Inside the front tower of a roof welder, a flat steel rocker lifts the guide wheel when the nozzle is parked. It needs a pivot.

Measure forward from the face of the aluminium block that holds the pivot. The block has an M5 thread, 14 mm deep. The rocker is 3 mm thick with a 6 mm bore and runs from 3.4 to 6.4 mm. Between it and the block, from 0.1 to 3.1 mm, moves the rod that drives it; this rod stays over 15 mm to one side of the pivot. The front plate closes the space at 6.6 mm and is fitted last.

The rocker carries up to 9.5 N at 51 mm on one side of the pivot, and the rod holds it at 21.5 mm on the other. The rocker swings about 20 degrees each time the hand lever is turned. Yearly need: 1,000.

The rod takes 9.5 × 51 / 21.5 = 22.5 N, so the pivot bears 22.5 + 9.5 = 32 N. That is little; what counts is holding the rocker at its distance from the block in 6.6 mm of depth.

Turned from 10 mm hexagon bar in C45, the pivot brings its own spanner flats and its own shoulder. The hexagon is 3.3 mm high. It seats on the block and keeps the rocker clear of the rod behind.

The journal is 5.94 mm in diameter, 0.06 mm under the bore, and 3.1 mm long. It has no head: the front plate keeps the rocker on, and a head wouldn't fit. Its tip ends at 6.4 mm, 0.2 mm short of that plate, so the plate closes on its own seat. The rocker has 0.3 mm of play between hexagon and plate.

The M5 end is 12 mm long and has a relief at its root, so the hexagon pulls down flat.

The part in CadQuery (millimetres):

```python
"""Rocker pivot. From hexagon bar; the rocker runs between its hexagon and the front plate.

z = 0 is the block's face, and z runs forward.
"""

import math
import cadquery as cq

PITCH = {2: 0.4, 3: 0.5, 4: 0.7, 5: 0.8, 6: 1, 8: 1.25, 10: 1.5, 12: 1.75}
ROD_FIT = 0.03  # taken off the journal's radius, so that it is 0.06 under the rocker's bore

STUB_D = 6
PLATE_Y = 278
LIFTER_T = 3
LIFTER_Y = PLATE_Y + LIFTER_T + 0.4
PIVOT_HEX = 10
PIVOT_STUD = 12


def stud(m, shoulder, tip, pitch=None):
    """Half section of a threaded end, from its shoulder to its tip, with relief and chamfer."""
    pitch = pitch or PITCH[m]
    root, step = m / 2 - 0.7 * pitch, math.copysign(pitch, tip - shoulder)
    return [(root, shoulder), (root, shoulder + 2 * step), (m / 2, shoulder + 2 * step), (m / 2, tip - 0.7 * step), (root, tip)]


r, collar = STUB_D / 2 - ROD_FIT, LIFTER_Y - PLATE_Y - 0.1
tip = collar + LIFTER_T + 0.1
pivot = (
    cq.Workplane("XZ")
    .polyline([(0, -PIVOT_STUD), *stud(5, 0, -PIVOT_STUD)[::-1], (r, 0), (r, tip - 0.3), (r - 0.3, tip), (0, tip)])
    .close()
    .revolve(360, (0, 0), (0, 1))
)
hexagon = cq.Workplane("XY").polygon(6, 2 * PIVOT_HEX / math.sqrt(3)).extrude(collar)

result = pivot.union(hexagon)
```
